Turning part of a hinge that swings a folding plate through 90°. Datum: the hinge's axis is x; y points back, z up, with the plate hanging.

- Bearing flanges at x = -72 and 107 bound its length.
- Left: an actuator's shaft of 10 reaches in to x = -56. It has a round-ended 3 x 12 key on its back (+y), centred at x = -64, which stands 1.2 proud, and gives 5 N m.
- Right: a loose pin of 10 reaches in to x = 90. Shaft and pin must be locked.
- Plate: lies against y = -26, with M5 screws at x = -45, -27, 57 and 75, z = 0.
- Stop lever: 20 wide, 8 thick, upright at x = 15 between y = -9 and -1, with M4 screws at z = ±5.5.
- The worst blow on the plate presses the lever toward -y with 1,670 N. The bearings, centred at x = -77 and 112, hold against it, the left one with 970 N.
- It is swung with the plate, so keep it light.
- 1,500 a year.

The ends need metal round the axis; the middle needs it only behind the plate. So I saw a length of 178.6 from flat bar, 38 x 24, which leaves 0.2 of play at each flange, and mill a notch from the back. Two ends 24 long remain, joined by a web 17 thick. The notch makes room for the stop lever and removes 131 x 21 x 24, or 0.18 kg.

The blow bends the web with at most 970 x 92 = 89 N m. Beside the lever's two screw holes that is 89,000 / (16 x 17² / 6) = 115 MPa, under half of what 6061-T6 yields at.

Both ends are reamed to 10. The left one has a broached keyway 1.4 deep. At 5 N m the key presses on it with 1,000 N, or 1,000 / (1.2 x 9) = 93 MPa, which aluminium bears. M5 set screws from above lock shaft and pin.

The plate's screw holes are threaded 10 deep. The remaining holes are drilled and tapped in a jig, and the beam is anodised.

CAD program (CadQuery, mm):

```python
"""Hinge beam."""

import math
import cadquery as cq

PITCH = {3: 0.5, 4: 0.7, 5: 0.8, 6: 1, 8: 1.25, 10: 1.5}
FRAME_X = (-85, 120)
BLOCK_T = 12
PIVOT_D = 10
KEY_WIDTH = 3
KEYWAY = 1.4
BEAM_WIDTH, BEAM_HEIGHT, BEAM_PLAY = 38, 24, 1.2
BEAM_X = (FRAME_X[0] + BLOCK_T + BEAM_PLAY, FRAME_X[1] - BLOCK_T - BEAM_PLAY)
BEAM_FRONT = BEAM_WIDTH - BEAM_HEIGHT / 2
BEAM_END, BEAM_WEB = 24, 17  # left standing beside and before the notch
SET_SCREWS = [(BEAM_X[0] + 8, 0), (BEAM_X[1] - 8, 0)]
FLAP_EARS = (-36, 66)
FLAP_SCREWS = [x + step for x in FLAP_EARS for step in (-9, 9)]
STOP_X = 15
STOP_LEVER_SCREWS = (-5.5, 5.5)


def tapped_blind(screw, thread, point=140):
    """The solid that a blind tapped hole takes out, from the origin along +y: screw across for the thread's length, and the core size below."""
    depth = thread + math.ceil(3 * PITCH[screw])
    core = (screw - PITCH[screw]) / 2
    tip = core / math.tan(math.radians(point / 2))
    return (
        cq.Workplane("XY")
        .polyline([(0, 0), (screw / 2, 0), (screw / 2, thread), (core, thread), (core, depth), (0, depth + tip)])
        .close()
        .revolve(360, (0, 0, 0), (0, 1, 0))
    )


# The beam's X axis is the hinge's.
beam = (
    cq.Workplane("YZ", origin=(BEAM_X[0], 0, 0))
    .center(BEAM_WIDTH / 2 - BEAM_FRONT, 0)
    .rect(BEAM_WIDTH, BEAM_HEIGHT)
    .extrude(BEAM_X[1] - BEAM_X[0])
    .edges("|X")
    .fillet(1)
)

notch = cq.Workplane("XY", origin=(sum(BEAM_X) / 2, BEAM_WEB - BEAM_FRONT, 0)).box(
    BEAM_X[1] - BEAM_X[0] - 2 * BEAM_END, BEAM_WIDTH, 2 * BEAM_HEIGHT, centered=(True, False, True)
)
beam = beam.cut(notch)

beam = (
    beam.copyWorkplane(cq.Workplane("YZ", origin=(BEAM_X[1], 0, 0)))
    .pushPoints([(0, 0)])
    .hole(PIVOT_D)
    .copyWorkplane(cq.Workplane("XZ", origin=(0, -BEAM_FRONT, 0)))
    .pushPoints([(STOP_X, z) for z in STOP_LEVER_SCREWS])
    .hole(4, BEAM_WEB)
    .copyWorkplane(cq.Workplane("XY", origin=(0, 0, BEAM_HEIGHT / 2)))
    .pushPoints(SET_SCREWS)
    .hole(5, BEAM_HEIGHT / 2 - 4)
)

for x in FLAP_SCREWS:
    beam = beam.cut(tapped_blind(5, 10).translate((x, -BEAM_FRONT, 0)))

keyway = cq.Workplane("XY", origin=(BEAM_X[0], 0, 0)).box(
    BEAM_END, PIVOT_D / 2 + KEYWAY, KEY_WIDTH, centered=(False, False, True)
)
result = beam.cut(keyway)
```
